- Ties together the two upright plates that form the tail of a lifting arm.
- The plates are 19 mm thick, with inner faces 177.8 mm apart.
- Seen from the side, with the arm's pivot as datum, their top edge runs from (-45, 158) to (200, 178) and on to (735, 100). One tie lies under each stretch, and both are to be the same part.
- Counterweights of 340 kg hang between and outside the plates, 700 mm behind the pivot. The inner ones begin 509 mm behind it.
- When the arm is stopped in its sideways swing within 0.1 s, the weights push sideways with about 1.3 kN.
- 300 a year.

Alone, each tail plate is only 19 mm thick against a sideways push. Tied along the top, the two act as one beam about 216 mm wide.

The tie is a flat rectangle of structural steel S355, laser-cut. Its width is the 177.8 mm gap. Its length comes from the shorter stretch of the top edge, which is 246 mm: 235 mm fits there, and it fits the longer stretch too, well ahead of the counterweights. One part thus serves both places.

I take 9.5 mm plate. That is half the thickness of the plates it joins, and enough for a fillet weld along each side without warping them. It has no holes and no bends, and is painted with the arm.

The model, in OpenSCAD:

```openscad
// Tail web, drawn lying flat. The origin is the middle of its lower face, not the arm's pivot; x runs along the plates' top edge, and y across the gap.

$fn = 96;

T10 = 9.53;
BAR_W = 177.8;

linear_extrude(T10)
    square([235, BAR_W], center = true);
```
